To lift a 1,000 kg robot, two DIN 580 M16 eye bolts must stand above its plastic cover. Each needs a support on a 24.5 mm steel deck plate, directly over a column. Measured from the top of that plate, the underside of the cover is at about 135 mm, and it has a 44 mm hole for the eye's 35 mm collar. The eye's ring is centred 35 mm above its seat, and its thread is 27 mm long. Assume that two eyes carry the whole mass with sling legs at 45 degrees. We use 120 of these supports a year.

The sling's sideways pull decides the diameter. Each eye carries half of 1,000 kg, or 4.9 kN, and at 45 degrees pulls sideways just as hard. The lever down to the weld is 128 + 35 = 163 mm. A solid bar of 50 mm, with a section modulus of 12,270 mm³, then sees 4,905 × 163 / 12,270 = 65 MPa, well within S355.

The post is turned from round bar and faced to 128 mm. It ends about 7 mm under the cover, so that only the eye's collar passes through the 44 mm hole and the cover never rests on steel.

A central M16 thread, 32 mm deep, takes the eye's 27 mm with room at the bottom, so its collar seats on the faced end. S355 can be welded all round to the deck plate.

The model, in FreeCAD:

```python
"""Eye post."""

import FreeCAD as App
import Part
from FreeCAD import Vector

FLOOR_T = 15
POST_H = 701
SKIM, PLATE = 0.5, 25  # every face that seats a bearing, a guide or the next weldment is ground by SKIM, after welding and stress relief
SEATED, PARALLEL = PLATE - SKIM, PLATE - 2 * SKIM  # ground on one face, and on both
TOP_T = 40 - SKIM
BASE_T = SEATED
RING_SEAT = 3
RING_H = 44.5
RING_STEP = 11.5
DRUM_H = 78.5
BASE_Z = FLOOR_T + POST_H + TOP_T
BASE_TOP = BASE_Z + BASE_T
DRUM_Z = BASE_TOP - RING_SEAT + RING_H + RING_STEP
TABLE_Z = DRUM_Z + DRUM_H + PARALLEL
TABLE_TOP = TABLE_Z + SEATED
COLUMN_H = 780
CAP_T = 20 - SKIM
DECK_Z = TABLE_TOP + COLUMN_H + CAP_T
EYE_Z = 1912
EYE_POST_D = 50
PITCH = {3: 0.5, 4: 0.7, 5: 0.8, 6: 1, 8: 1.25, 10: 1.5, 12: 1.75, 16: 2}


def drill(shape, d, depth, place):
    return shape.cut(Part.makeCylinder(d / 2, depth, place - Vector(0, 0, depth)))


def tap(shape, d, depth, place):
    """A blind thread, with the tap drill three pitches deeper."""
    pitch = PITCH[d]
    shape = drill(shape, d, depth, place)
    return drill(shape, round(d - pitch + 0.01, 1), depth + 3 * pitch, place)


EYE_POST_L = EYE_Z - DECK_Z - SEATED

piece = Part.makeCylinder(EYE_POST_D / 2, EYE_POST_L)
piece = tap(piece, 16, 32, Vector(0, 0, EYE_POST_L))

result = piece
Part.show(result)
```
